Under a drone's tail hangs the cruise motor with its speed controller, and this part houses them and carries the thrust. The datum is the centre of a 46 × 38 mm heat sink's upper face, which closes the part from below. Four M3 screws at 19 mm either side and 14 fore and aft run up through sink and part into the tail. The 26 × 30 × 10 mm controller lies on the sink. The motor's base is centred 43 aft and 12 up, with its shaft pointing 7° down toward the rear. The motor is 46 mm across, on a plate 51 wide and 2.5 thick with two M3 holes 20.5 either side and 19 above the shaft. An 18 × 8 mm connector mates upward at 32 mm height. Connector, plate and motor stand up into the tail through a window in its belly, 29 mm wide from 16 ahead of the datum to 31 behind it, and 51 wide from there to 70 behind. Expect 35 N of thrust, 1.0 N m and rain; 200 a year.

Thrust pushes the motor forward, so the plate should bear on a face and not hang on screws. It drops from above into a 2.7 mm groove whose front wall takes the 35 N. The groove's sides also hold the torque. They can only push sideways, so the lever is the 14 mm height of the plate's straight edges and not its width: 1.0 N m over 14 mm is about 71 N. Even on 2 mm of an edge 2.5 thick that is 14 MPa, well below the 45 MPa or so that sintered PA12 bears. Two M3 screws into heat-set inserts only keep the plate down.

The motor turns in a bore of 47.6 mm, with 0.8 mm all round. A 27.4 × 32 mm window in the floor lets the controller lie straight on the heat sink. Above it a small tower holds the connector, with room below for its leads.

The top follows the belly with a 0.1 mm gap, and the outside is a faceted keel whose rear face slants to leave the motor's end open to the air. These skewed pockets suit sintered PA12.

CAD program (build123d, mm):

```python
"""Pusher pod. A faceted keel under the tail: the motor's plate sits in a groove and is screwed to two posts; the controller lies on the heat sink, under a tower for the plug.
Drawn in the aircraft's axes: x to port, y aft, z up. The datum, the centre of the heat sink's upper face, is at (0, 249, 188)."""

import functools
import math
from bisect import bisect
from build123d import *

HALF_SPAN = 1345
SWEEP = 25  # leading edge
APEX_Y = -347  # where the swept leading edges would meet
TAIL_X, NOTCH_X, ROOT_X, BEND_X, CAP_X = 83, 170, 370, 978, 1316  # corners of the trailing edge; start of the tip cap
TAIL = [(TAIL_X, 317, 234), (NOTCH_X, 208, 240), (ROOT_X, 211, 240), (BEND_X, 350, 260), (HALF_SPAN, 446, 221)]  # x, y, z
TAIL_BULGE, TAIL_SAG = 15, 7
WING = [(ROOT_X, 255, 0.11, 0.2), (BEND_X, 259, 0.11, 0.17), (CAP_X, 214, 0.09, 0), (HALF_SPAN, 210, 0.09, 0)]
REFLEX = 0.75  # share of the chord at which the camber turns; with the washout, the wing trims at cruise with neutral elevons
BODY = [(0, -312, 219, 1, 1), (50, -308, 222, 1, 0.93), (105, -295, 229, 1, 0.7), (140, -281, 235, 0.56, 0.44), (175, -264, 241, 0.13, 0.22),
        (210, -247, 246, 0.01, 0.09), (260, -224, 251, 0, 0.02), (320, -197, 254, 0, 0), (ROOT_X, APEX_Y + ROOT_X * math.tan(math.radians(SWEEP)), 255, 0, 0)]
BELLY_Z, BELLY_FRONT, BELLY_REAR = 172, -120, 95  # the flat round the payload bay
CROWN_Y, CROWN_Z = -50, 340
LAND = Pos(261, -5, 229.4) * Rot(-1, -3.5, 0)  # a flat in the lower skin for each belly panel; z points in
LAND_SIZE, LAND_FADE, LAND_MIDDLE, LAND_NORMAL = (112, 138), (26, 40), tuple(LAND.position), tuple(LAND.z_axis.direction)
SKIN = 0.4
TAIL_T = 0.85  # half thickness of the section at its tail, before the two faces close on each other
BOND = 0.15  # glue line
FIT = SKIN + BOND  # ribs and frames lie this far inside the outer surface
UPPER, LOWER = 1, -1


def straight(rows, column, x):
    i = min(max(bisect([r[0] for r in rows], x) - 1, 0), len(rows) - 2)
    a, b = rows[i], rows[i + 1]
    return a[column] + (b[column] - a[column]) * (x - a[0]) / (b[0] - a[0])


def faired(rows, column, x):
    """A curve through the rows that starts level and never overshoots them."""
    rates = [(b[column] - a[column]) / (b[0] - a[0]) for a, b in zip(rows, rows[1:])]
    slopes = [0, *(2 * p * q / (p + q) if p * q > 0 else 0 for p, q in zip(rates, rates[1:])), rates[-1]]
    i = min(max(bisect([r[0] for r in rows], x) - 1, 0), len(rows) - 2)
    step = rows[i + 1][0] - rows[i][0]
    t = (x - rows[i][0]) / step
    return (1 - t) ** 2 * ((1 + 2 * t) * rows[i][column] + t * step * slopes[i]) + t * t * ((3 - 2 * t) * rows[i + 1][column] + (t - 1) * step * slopes[i + 1])


@functools.cache
def chord_line(x):
    """y and z of the leading edge, then of the trailing edge."""
    x = abs(x)
    nose = (faired(BODY, 1, x), faired(BODY, 2, x)) if x < ROOT_X else (APEX_Y + x * math.tan(math.radians(SWEEP)), straight(WING, 1, x))
    bow = 1 - (x / TAIL_X) ** 2
    tail = (TAIL[0][1] + TAIL_BULGE * bow, TAIL[0][2] - TAIL_SAG * bow) if x < TAIL_X else (straight(TAIL, 1, x), straight(TAIL, 2, x))
    return *nose, *tail


def naca(t):
    """Half thickness of a NACA four-digit section of unit chord and thickness."""
    return 5 * (0.2969 * math.sqrt(t) - 0.126 * t - 0.3516 * t ** 2 + 0.2843 * t ** 3 - 0.1036 * t ** 4)


def flattened(x, y, z):
    """The height z of the lower surface, blended into the panel's flat."""
    (x0, y0, z0), normal, share = LAND_MIDDLE, LAND_NORMAL, 1
    for off, size, fade in zip((x - x0, y - y0), LAND_SIZE, LAND_FADE):
        share *= (1 + math.cos(math.pi * min(max((abs(off) - size / 2) / fade, 0), 1))) / 2
    return z + share * (z0 - (normal[0] * (x - x0) + normal[1] * (y - y0)) / normal[2] - z)


def contour(x, t, side):
    """y and z of the outer surface at the share t of the chord: a reflexed aerofoil, blended into belly and back."""
    x = abs(x)
    y0, z0, y1, z1 = chord_line(x)
    y, edge, z0 = y0 + (y1 - y0) * t, side * (TAIL_T - (TAIL_T - SKIN - BOND / 3) * t ** 24), z0 + side * BOND / 3
    thickness, camber = (straight(WING, k, max(x, ROOT_X)) for k in (2, 3))
    z = z0 + (z1 + edge - z0) * t + (y1 - y0) * (camber * t * (1 - t) * (REFLEX - t) + side * thickness * naca(t))
    if x >= ROOT_X:
        return y, z
    if side == LOWER:
        fore = min(max((BELLY_FRONT - y) / (BELLY_FRONT - y0), 0), 1) if y0 < BELLY_FRONT else 0
        aft = max((y - BELLY_REAR) / (y1 - BELLY_REAR), 0)
        keel = BELLY_Z + (z0 - BELLY_Z) * (1 - math.sqrt(1 - fore ** 2) + fore ** 2) / 2 + (z1 + edge - BELLY_Z) * aft ** 1.5
        return y, flattened(x, y, z + faired(BODY, 3, x) * (keel - z))
    fore, aft = min(max((CROWN_Y - y) / (CROWN_Y - y0), 0), 1), max((y - CROWN_Y) / (y1 - CROWN_Y), 0)
    crown = CROWN_Z - (CROWN_Z - z0) * (1 - (1 - fore ** 2) ** 0.7) - (CROWN_Z - z1 - edge) * aft ** 2 * (1.9 - 0.9 * aft)
    return y, z + faired(BODY, 4, x) * (crown - z)


def profile(x, side, depth=0.0, steps=28):
    """Points on one side of the section at x, from nose to tail, depth inside the outer surface."""
    points = []
    for k in range(steps + 1):
        t = (1 - math.cos(math.pi * k / steps)) / 2
        before, here, after = (Vector(x, *contour(x, min(max(t + d, 0), 1), side)) for d in (-1e-4, 0, 1e-4))
        inward = Vector(0, 1, 0) if k == 0 else Vector(0, 0, -side) if k == steps else (after - before).cross(Vector(side, 0, 0)).normalized()
        spanwise = Vector(0, *contour(x + 0.5, t, side)) - Vector(0, *contour(x - 0.5, t, side))
        points.append(here + inward * depth * (1 if k == steps else math.hypot(1, spanwise.dot(inward))))
    return points


def curve(points):
    return Edge.make_spline(points, parameters=list(range(len(points))))


BAYS = (25, TAIL_X, NOTCH_X, 205, 317, 343, ROOT_X, 680, BEND_X)  # the skin is lofted bay by bay


def spanwise_loft(section, x0, x1):
    """One solid through section(x), creased where the trailing edge has a corner."""
    corners = [x0, *sorted(s * c for c in BAYS for s in (-1, 1) if x0 < s * c < x1), x1]
    faces = []
    for a, b in zip(corners, corners[1:]):
        count = 4 if a >= ROOT_X or b <= -ROOT_X else max(round((b - a) / 11), 4)
        bay = Solid.make_loft([section(a + (b - a) * k / count) for k in range(count + 1)])
        creases = [x for x in (a, b) if x0 < x < x1]
        faces += [f for f in bay.faces() if not any(all(abs(v.X - x) < 1e-3 for v in f.vertices()) for x in creases)]
    return Solid(Shell(faces)).fix()


@functools.cache
def room(x0, x1, depth=FIT, short=3):
    """All that lies more than depth inside the outer surface; short is the number of profile points left off at the thin trailing edge."""
    def section(x):
        top, bottom = (profile(x, side, depth)[:-short if depth > 0 else None] for side in (UPPER, LOWER))
        round_nose = curve([*top[:0:-1], (top[0] + bottom[0]) / 2, *bottom[1:]])
        return Wire([round_nose, Edge.make_line(bottom[-1], top[-1])])
    return spanwise_loft(section, x0, x1)


LOW = (Align.CENTER, Align.CENTER, Align.MIN)
HERE = Location()
ALONG_X = Rot(0, 90, 0)
CUT = Mode.SUBTRACT
M3_CLEAR = 3.4
INSERT_LENGTH = {3: 4, 4: 6}


def pm(half):
    return -half, half


def block(x, y, z, mode=Mode.ADD, at=HERE):
    with Locations(at * Pos(min(x), min(y), min(z))):
        Box(*(abs(b - a) for a, b in (x, y, z)), align=Align.MIN, mode=mode)


def bosses(d, z, *places, mode=Mode.ADD):
    with Locations(*(p * Pos(0, 0, z[0]) for p in places or [HERE])):
        Cylinder(d / 2, z[1] - z[0], align=LOW, mode=mode)


def holes(d, z, *places):
    bosses(d, z, *places, mode=CUT)


def insert_holes(thread, *places, deeper=2.5):
    holes(thread + 1, (-INSERT_LENGTH[thread] - deeper, 3), *places)


def plug_seat(place, width, inward):
    """A connector's pocket, from its face at place. It bottoms on a shoulder at each end, and its leads pass between them."""
    block((-inward * 3, inward * PLUG_L), pm(width / 2 + 0.1), pm(PLUG_H / 2 + 0.1), CUT, place)
    block((0, inward * (PLUG_L + 4)), pm(width / 2 - 1.5), pm(PLUG_H / 2 + 0.1), CUT, place)


def prism(face, z, mode=Mode.ADD):
    extrude(Pos(0, 0, z[0]) * face, z[1] - z[0], dir=(0, 0, 1), mode=mode)


def side_prism(corners, x, mode=Mode.ADD):
    """A polygon of (y, z) corners, drawn out along x."""
    extrude(Face(Wire.make_polygon([(x[0], y, z) for y, z in corners])), x[1] - x[0], dir=(1, 0, 0), mode=mode)


def outline(corners, radius=0.0):
    with BuildSketch() as sketch:
        add(Face(Wire.make_polygon(corners)))
        if radius:
            fillet(sketch.vertices(), radius)
    return sketch.sketch


def window(x, y, radius):
    return outline([(x[0], y[0]), (x[1], y[0]), (x[1], y[1]), (x[0], y[1])], radius)


PLUG_H = 8
PLUG_L = 12
HYBRID_W = 18
MATE_GAP = 0.3
PUSHER_TILT, PUSHER_D, PUSHER_H, PUSHER_HUB, PUSHER_PLATE = 7, 46, 43, 12, 2.5
PUSHER_CONE, PUSHER_ADAPTER = 4, 5
PUSHER_RISE = PUSHER_H + PUSHER_CONE + PUSHER_ADAPTER
PUSHER = Pos(0, 350, 193) * Rot(-90 - PUSHER_TILT, 0, 0) * Pos(0, 0, -PUSHER_RISE - PUSHER_HUB / 2)
PLATE_R = 25.5
PLATE_CORNERS = [(PLATE_R - 1, -23), (PLATE_R, -9), (PLATE_R, 5), (11, 20.5)]
PLATE_SCREWS = [Pos(x, -19, -PUSHER_PLATE - 0.1) for x in pm(20.5)]
SINK = Pos(0, 249, 188)
SINK_HOLES = [(x, y) for x in pm(19) for y in pm(14)]
PUSHER_ESC = (26, 30, 10)
POD_PLUG = SINK * Pos(0, 0, PUSHER_ESC[2] + 10 + PLUG_L + MATE_GAP) * Rot(0, 0, 90) * ALONG_X  # 10 over the controller, for its leads

def section(y, top, side, flat_half, bottom):
    corners = [(top, 232), (top, side), (flat_half, bottom)]
    return Wire.make_polygon([(x, y, z) for x, z in corners + [(-x, z) for x, z in corners[::-1]]])
y, z = SINK.position.Y, SINK.position.Z
with BuildPart() as piece:
    add(Solid.make_loft([section(221, 33, 196, 27, 191), section(229, 32, 196, 24, z), section(269, 28.5, 198, 24, z), section(285, 28, 193, 13, 177), section(332, 26.5, 190, 13, 174)], ruled=True))
    side_prism([(282, 165), (328, 229), (345, 229), (345, 165)], pm(40), CUT)
    holes(PUSHER_D + 1.6, (-0.2, 60), PUSHER)
    block(pm(PUSHER_D / 2 + 0.8), (-40, 0), (-0.2, 60), CUT, PUSHER)
    groove = [(PLATE_R + 0.15, -40), *((x + 0.15, y + 0.1) for x, y in PLATE_CORNERS[2:])]
    extrude(PUSHER * Pos(0, 0, 0.1) * outline(groove + [(-x, y) for x, y in groove[::-1]]), PUSHER_PLATE + 0.2, dir=-PUSHER.z_axis.direction, mode=CUT)
    holes(32, (-7, 0), PUSHER)
    block(pm(16), (-40, 0), (-7, 0), CUT, PUSHER)
    prism(window(pm(PUSHER_ESC[0] / 2 + 0.7), (y - 16, y + 16), 1), (170, 240), CUT)
    block(pm(PUSHER_ESC[0] / 2 + 0.7), (y, 288), (z + 2, 240), CUT)
    holes(M3_CLEAR, (-5, 40), *(SINK * Pos(*h) for h in SINK_HOLES))
    for x in ((-24, -15.3), (15.3, 24)):
        for pocket, floor in ((pm(9.5), 2.5), ((18.5, 29), 7)):
            block(x, pocket, (floor, 50), CUT, SINK)
    add(room(-45, 45, -0.1), mode=CUT)
    block(pm(40), (200, 340), (226, 240), CUT)
    deck = z + PUSHER_ESC[2] + 0.3
    block(pm(PUSHER_ESC[0] / 2 + 1.2), (y - 5.6, y + 5.6), (deck, deck + 4))
    block(pm(HYBRID_W / 2 + 1.6), (y - 5.6, y + 5.6), (deck, POD_PLUG.position.Z - 3))
    block(pm(HYBRID_W / 2 - 1.5), (y - PLUG_H / 2, y + PLUG_H / 2), (deck, POD_PLUG.position.Z), CUT)
    plug_seat(POD_PLUG * Pos(MATE_GAP, 0), HYBRID_W, 1)
    for screw in PLATE_SCREWS:
        bosses(8, (-8, 0), PUSHER * screw)
        block(pm(4), (0, 12), (-8, 0), at=PUSHER * screw)
    insert_holes(3, *(PUSHER * screw for screw in PLATE_SCREWS))

result = piece.part
```
